A portable generator is started by a rope that comes out through the floor of a round dish in its side cover. This part leads the rope out and gives the starter grip its resting place. Heights are from the dish floor, positions from the rope's axis.
- Rope: 4 mm, pulled with about 150 N, up to 45 degrees off the axis, and drawn back by a spring.
- Dish floor: 3 mm thick, with a 14.6 mm hole for the rope. Behind it, 15 mm to each side, are bosses with pilot holes for 3.5 mm tapping screws.
- Grip: its round stem is 14 mm across at the end and 17 mm at 16 mm further out. At rest the end sits 3 mm above the floor, without rattling sideways. The grip's bar starts at 15 mm.
- The grip snaps back hard when let go.
- Outdoors, -15 to 40 °C.
- 30,000 a year.

The rope rubs here at every start, so the eye decides the part. I mould it in PA6-GF30, which stands more rubbing heat than the PP of a cover.

The eye is 6 mm long, with a 5.1 mm throat for the 4 mm rope. Both mouths are rounded on a 3 mm radius, so the rope meets no edge in the eye itself when it is pulled aside or drawn back. The mould parts through the throat, which frees both roundings without a slide.

A 20 × 42 mm plate, 3 mm thick, puts the stem's end at its height and spreads the knock over the dish floor. A 14 mm spigot behind it centres the guide in the 14.6 mm hole. Two 4 mm holes take the screws.

Round the eye stands a 6 mm high ring. Its bore widens from 14.4 to 15.3 mm along with the stem, leaving about 0.2 mm a side, so the grip finds its seat and stays there. The ring ends at 9 mm, well under the grip's bar.

The ring's inner rim lies in the rope's way, so I round it on a 1.5 mm radius, for which the ring's 1.75 mm wall has room. Left sharp, it would touch the rope from about 33 degrees off the axis, and at 45 degrees bend it some 12 degrees over an edge, which would fray it. The rope meets the rounding at about 36 degrees, and at 45 degrees bends some 9 degrees over it.

CAD program (OpenSCAD, mm):

```openscad
// Rope guide.

$fn = 96;

WALL = 3; // of the case's mouldings
GUIDE_SCREW = 15; // rope guide's screws from the rope

eps = 0.01;

module plate() {
    size = [20, 2 * GUIDE_SCREW + 12];
    corner = 8;
    difference() {
        hull()
            for (x = [-1, 1], y = [-1, 1])
                translate([x * (size.x / 2 - corner), y * (size.y / 2 - corner), 0])
                    cylinder(r1 = corner, r2 = corner - 0.1, h = WALL);
        for (y = [GUIDE_SCREW, -GUIDE_SCREW])
            translate([0, y, -eps])
                cylinder(d = 4, h = WALL + 2 * eps);
    }
}

// seat for the grip's stem, its inner rim rounded for the rope
module seat() {
    top = WALL + 6;
    rim_r = 1.5;
    lean = atan((7.75 - 7.2) / 6);
    rim_x = 7.75 + rim_r * tan((90 - lean) / 2);
    steps = 24;
    rim = [
        for (i = [0:steps])
            let (a = 180 - lean - i * (90 - lean) / steps)
            [rim_x + rim_r * cos(a), top - rim_r + rim_r * sin(a)]
    ];
    rotate_extrude()
        polygon(concat(
            [[9.5, top], [9.6, WALL], [9.6, WALL - eps], [7.2, WALL - eps], [7.2, WALL]],
            rim
        ));
}

module boss() {
    rotate_extrude()
        polygon([[0, -WALL], [6.9, -WALL], [7, 0], [7, eps], [0, eps]]);
}

// the rope's eye, rounded on both faces
module eye() {
    round_r = WALL + 0.05;
    rotate_extrude()
        difference() {
            translate([0, -WALL - eps])
                square([5.6, 2 * (WALL + eps)]);
            translate([5.6, 0])
                circle(r = round_r);
        }
}

difference() {
    union() {
        plate();
        seat();
        boss();
    }
    eye();
}
```
